Thirty of these sit in every power strip, one behind each slot of its ten C13 outlets. That makes 300,000 a year. Depths are from the outlet's front; the blade's centre is the other datum.

- Blade: 2 mm thick, 4 mm wide, 10 A. Each jaw should press it with 5 to 12 N.
- Pocket: 5.5 mm across the blade's thickness and 8.8 mm along its width, from 2 to 19.5 mm deep.
- Back plate: 19.5 to 21 mm deep, with a hole 5.5 mm across the thickness and 5.3 mm along the width.
- Bus: 2.4 mm copper wire along the blade's width, axis 22.5 mm deep, up to 0.3 mm off centre. It is threaded in, then soldered.
- The push of a plug must not load the solder.

A single folded strip serves as both jaws and as the holder for the bus. It is phosphor bronze, 0.7 mm thick, blanked, formed on a multi-slide and tinned.

The fold makes a loop behind the back plate. The bus runs through it and rests on its bottom, with room at the sides for the 0.3 mm offset. From there the jaws converge to a grip 8 mm deep, then flare out to lead the blade in.

Free, the jaws almost touch, so a 2 mm blade moves each by about 0.9 mm. The estimated force is 9 N, to be tested. Over the 16 mm from grip to loop it causes 9 × 16 / 0.41 = 350 MPa, within reach of spring-hard strip.

The jaws are 7 mm wide and the loop 5 mm. The shoulders between them rest on the back plate, which takes the plug's push and spares the solder.

The part in CadQuery (millimetres):

```python
"""C13 contact. Two jaws on a loop, through which the bus is threaded; their shoulders take the plug's push."""

import math

import cadquery as cq

SIDE = 45
SHELL = 1.5  # wall of the mouldings
FLOAT = 0.3  # room round the buses where they are threaded
NOSE_L = 18
C13_BACK = -NOSE_L - SHELL
BUS_D = 2.4
C13_BUS_Z = C13_BACK - SHELL - BUS_D / 2 - FLOAT
C13_LEAF = 0.7
JAW_W = 7
LOOP_W = 5
C13_JAW = [(2.35, C13_BUS_Z - (BUS_D + C13_LEAF) / 2 - 0.02), (0.42, -8), (1.35, -5.6)]  # 9 N on a blade


def mirrored(half):
    return [(-a, b) for a, b in reversed(half)] + half


def left(a, b):
    """The unit normal to the left of the way from a to b."""
    way = (b - a).normalized()
    return cq.Vector(-way.y, way.x)


def bent(points, plane, width, t, r):
    """A strip whose middle line is bent at each of the points."""
    points = [cq.Vector(*p) for p in points]
    start = points[0] + left(*points[:2]) * (t / 2)
    outline = cq.Workplane(plane).moveTo(start.x, start.y)
    # up one side of the strip, across its end, and back down the other side
    for path in (points, points[::-1]):
        for a, b, c in zip(path, path[1:], path[2:]):
            m, n = left(a, b), left(b, c)
            bend = math.copysign(r + t / 2, m.cross(n).z)  # positive to the left
            centre = b + (m + n) * (bend / (1 + m.dot(n)))
            first, middle, last = (centre + d * (t / 2 - bend) for d in (m, (m + n).normalized(), n))
            outline = outline.lineTo(first.x, first.y).threePointArc((middle.x, middle.y), (last.x, last.y))
        across = left(*path[-2:]) * (t / 2)
        for corner in (path[-1] + across, path[-1] - across):
            outline = outline.lineTo(corner.x, corner.y)
    return outline.close().extrude(width / 2, both=True)


# the loop is narrower than the jaws, which leaves their shoulders
beside_loop = (
    cq.Workplane("XY", origin=(0, 0, C13_BACK))
    .rarray(JAW_W + LOOP_W / 2, 1, 2, 1)
    .rect(JAW_W - LOOP_W / 2, 2 * JAW_W)
    .extrude(-(SIDE + C13_BACK))
)

result = bent(mirrored(C13_JAW), "YZ", JAW_W, C13_LEAF, 2 * C13_LEAF).cut(beside_loop)
```
